- Seals the charging opening of a toy submarine in the water, and must not get lost when it is out.
- Datum: nose tip, distances aft.
- Opening: 3.2 mm diameter and 1 mm long with a 0.3 mm lead-in, in a flat 5 mm across. Behind it the room is 3.8 mm wide as far as 2.9 mm.
- Then comes the socket, bore 2.8 mm. Its centre pin starts at 4.2 mm and its switch contact at 4.9 mm; neither may be touched.
- Anchorage under the hull: a channel 2.3 mm wide and 0.8 mm deep, from 13.6 to 21.8 mm. It opens into a pocket about 8.5 mm wide that ends at 25.7 mm and is closed by the keel during assembly.
- Fresh water at 5 kPa.
- Pushed in and pulled out by a child's fingers at every charge.
- 100,000 a year.

The seal, the catch and the tether all need to flex, so they are one EPDM moulding. It is compression-moulded and parted square to the stem, which keeps the flash line off the sealing face.

The stem measures about 3.5 mm in the 3.2 mm opening. Behind it a 3.6 mm bead springs out into the wider room and holds the plug; I estimate 6 N to pull it. A hollow of 1.3 mm, 2.6 mm deep, lets bead and neck give on the way in. The stem ends at 3.7 mm, so it enters the socket's bore but stops 0.5 mm short of the centre pin.

The head is 5 mm across and covers the flat, with a half-round tab for the fingers. A tether of 2.2 × 0.8 mm lies in the channel. Its T-head is 7 mm wide and can't pass back through 2.3 mm.

The part in OpenSCAD (millimetres):

```openscad
// Plug. About the seat of its head; Z runs along the stem.

$fn = 96;

DRAFT = 1;
NOSE_JOINT = 25.3;
JOINT_R = 16.4;
NOSE_RINGS = [2.7, 12.8];
NOSE_LINE = [[0, 2.5], [1, 4.5], [NOSE_RINGS[0], 6.7], [5.4, 9.3], [9, 11.8], [NOSE_RINGS[1], 13.7], [19, 15.5], [NOSE_JOINT, JOINT_R]];
MOUTH_L = 1;
SOCKET_X = 2.9;
KEEL_BOW = [[13.6, -15.4], [18.5, -17.7]];
TETHER_W = 2.2;
TETHER_T = 0.8;
TETHER_END = 22.6;
// the tether's T-head, behind the shoulders of the keel's channel
ANCHOR_X = [21.9, 24.7];
ANCHOR_W = 7;
ANCHOR_Z = [-17.65, -16.4];
TETHER_LINE = [[8.5, -13.7], [4.5, -13.1], [-1.2, -9.8]];
// the head's seat; the stem leans up from aft
PLUG_AT = [-5.8, -5.7];
PLUG_TILT = 42;
PLUG_HEAD = 5;
PLUG_HEAD_T = 1.1;
PLUG_TAB = [4, 2, 0.9];  // the finger tab: wide, high, thick
PLUG_ROOT = 3.6;
PLUG_NECK = 3.4;
PLUG_BEAD = 3.6;
PLUG_TIP = 2.7;
PLUG_L = 3.7;
PLUG_NECK_L = MOUTH_L + 0.6;  // the stem shortens under the finger, and the bead must still pass the mouth
// the hollow lets bead and neck give on their way in
PLUG_HOLE = 1.3;
PLUG_HOLE_L = 2.6;
eps = 0.01;

function slope(length, angle = DRAFT) = length * tan(angle);

function reversed(list) = [for (i = [len(list) - 1 : -1 : 0]) list[i]];

// Distance along a line of points, at each point.
function lengths(p) =
    [for (i = 0, s = 0; i < len(p); s = s + norm(p[min(i + 1, len(p) - 1)] - p[i]), i = i + 1) s];

// Divided difference of the points a to b.
function difference_of(p, t, a, b) =
    a == b ? p[a] :
    let (s = sign(b - a))
    (difference_of(p, t, a + s, b) - difference_of(p, t, a, b - s)) / (t[b] - t[a]);

// Tangent at end a of the cubic through the four points there.
function end_tangent(p, t, a, s) =
    difference_of(p, t, a, a + s) + (t[a] - t[a + s]) *
        (difference_of(p, t, a, a + 2 * s) + (t[a] - t[a + 2 * s]) * difference_of(p, t, a, a + 3 * s));

// Tangents that make the curvature continuous, refined round by round.
function tangents(p, t, m, rounds = 40) =
    rounds == 0 ? m :
    tangents(p, t, [
        for (i = [0 : len(p) - 1])
            i == 0 || i == len(p) - 1 ? m[i] :
            let (h0 = t[i] - t[i - 1], h1 = t[i + 1] - t[i])
            (3 * (h1 / h0 * (p[i] - p[i - 1]) + h0 / h1 * (p[i + 1] - p[i]))
                - h1 * m[i - 1] - h0 * m[i + 1]) / (2 * (h0 + h1))
    ], rounds - 1);

// A smooth curve through points, with n steps between neighbours.
function spline(p, n = 40) =
    let (
        last = len(p) - 1,
        t = lengths(p),
        m = tangents(p, t, [
            for (i = [0 : last])
                i == 0 ? end_tangent(p, t, 0, 1) :
                i == last ? end_tangent(p, t, last, -1) : [0, 0]
        ])
    )
    [
        for (i = [0 : last - 1], k = [0 : n - 1])
            let (u = k / n, v = 1 - u, h = t[i + 1] - t[i])
            p[i] * (1 + 2 * u) * v * v + m[i] * h * u * v * v
                + p[i + 1] * u * u * (3 - 2 * u) - m[i + 1] * h * u * u * v,
        p[last]
    ];

function point_at(xs, ys, s) = [lookup(s, xs), lookup(s, ys)];

// Points 0 to last of a curve parted into equal steps, moved to its left by shift.
function beside(curve, shift, steps, last) =
    let (
        s = lengths(curve),
        total = s[len(s) - 1],
        xs = [for (i = [0 : len(s) - 1]) [s[i], curve[i][0]]],
        ys = [for (i = [0 : len(s) - 1]) [s[i], curve[i][1]]],
        d = total / 500
    )
    [
        for (k = [0 : last])
            let (
                a = total * k / steps,
                along = point_at(xs, ys, a + d) - point_at(xs, ys, a - d)
            )
            point_at(xs, ys, a) + shift * [-along[1], along[0]] / norm(along)
    ];

// The nose's meridian, moved inward by inset.
function nose_curve(inset) =
    spline(concat(beside(spline(NOSE_LINE), -inset, 10, 9), [[NOSE_JOINT, JOINT_R - inset]]));

// From the keel's frame to the plug's: the seat of its head, with Z along its stem.
function to_plug(p) =
    let (d = p - PLUG_AT)
    [d[0] * sin(PLUG_TILT) - d[1] * cos(PLUG_TILT), d[0] * cos(PLUG_TILT) + d[1] * sin(PLUG_TILT)];

// The middle of the tether, from the plug's head to the keel, in the plug's frame.
function tether_line() =
    let (
        nose = nose_curve(-TETHER_T / 2 - 0.02),
        held = [for (x = [TETHER_END, 19, 16, KEEL_BOW[0][0] - 0.3]) [x, -lookup(x, nose)]],
        points = [for (p = concat(held, TETHER_LINE)) to_plug(p)]
    )
    spline(concat([[PLUG_HEAD / 2 - 0.8, TETHER_T / 2 - PLUG_HEAD_T]], reversed(points)));

// A box between limits.
module block(x, y, z) {
    translate([x[0], y[0], z[0]])
        cube([x[1] - x[0], y[1] - y[0], z[1] - z[0]]);
}

// A round of diameter d at start that widens toward end.
module peg(d, start, end) {
    translate([0, 0, start])
        cylinder(h = end - start, r1 = d / 2, r2 = d / 2 + slope(end - start));
}

module tether() {
    line = tether_line();
    sides = [for (side = [1, -1]) spline(beside(line, side * TETHER_T / 2, 20, 20), 8)];
    rotate([90, 0, 0])
        linear_extrude(TETHER_W, center = true)
            polygon(concat(sides[0], reversed(sides[1])));
    rotate([0, PLUG_TILT - 90, 0])
        translate([-PLUG_AT[0], 0, -PLUG_AT[1]])
            block(ANCHOR_X, [-ANCHOR_W / 2, ANCHOR_W / 2], ANCHOR_Z);
}

// head, sealing land, bead and tip
module stem() {
    rim = PLUG_HEAD / 2;
    rotate_extrude()
        polygon([
            [0, -PLUG_HEAD_T],
            [rim - 0.4, -PLUG_HEAD_T],
            [rim, 0.3 - PLUG_HEAD_T],
            [rim, 0],
            [PLUG_ROOT / 2, 0],
            [PLUG_NECK / 2, PLUG_NECK_L],
            [PLUG_BEAD / 2, PLUG_NECK_L + 0.2],
            [PLUG_BEAD / 2, PLUG_NECK_L + 0.4],
            [PLUG_TIP / 2, SOCKET_X + 0.1],
            [PLUG_TIP / 2, PLUG_L],
            [0, PLUG_L]
        ]);
}

module finger_tab() {
    wide = PLUG_TAB[0];
    high = PLUG_TAB[1];
    thick = PLUG_TAB[2];
    translate([0, 0, -PLUG_HEAD_T])
        rotate([90, 0, 90])
            linear_extrude(thick, center = true)
                intersection() {
                    scale([wide / 2, high]) circle(r = 1);
                    translate([-wide, -2 * high]) square([2 * wide, 2 * high + eps]);
                }
}

difference() {
    union() {
        tether();
        stem();
        finger_tab();
    }
    peg(PLUG_HOLE, PLUG_L - PLUG_HOLE_L, PLUG_L + eps);
}
```
